An emergency stop on a dark machine panel needs a yellow background that shows all round its red head, which is 40 mm across. The piece lies on the panel round the switch's 22 mm barrel, over a panel hole of 22.4 mm with an upward notch 3.2 wide, 24.2 overall, and a front ring nut 33 mm across clamps it. The panel's edge is 26 mm from the switch's axis and the nearest button 35 mm. It meets oil mist and gloved hands, and 200 are used a year.

The ring has to be seen past the head and stay clear of the panel's edge. At 44 mm across it shows 2 mm of yellow all round and ends 4 mm short of that edge.

It is cut by laser from 0.5 mm self-adhesive PET sheet. The yellow is the sheet's own, so no paint can wear off under the nut, and adhesive and nut together hold the ring flat.

The hole repeats the panel's own, 22.4 mm with a notch 3.2 wide, 24.2 mm overall, and clears the barrel by 0.4 mm on diameter.

The model, in OpenSCAD:

```openscad
// Stop ring.

$fn = 180;

STOP_HOLE = 22.4;
STOP_NOTCH = [3.2, 24.2];
RING_D = 44;
RING_T = 0.5;

// Switch hole with the notch for its key.
module keyed_hole(hole, notch) {
    circle(d = hole);
    translate([-notch[0] / 2, 0])
        square([notch[0], notch[1] - hole / 2]);
}

linear_extrude(height = RING_T)
    difference() {
        circle(d = RING_D);
        keyed_hole(STOP_HOLE, STOP_NOTCH);
    }
```
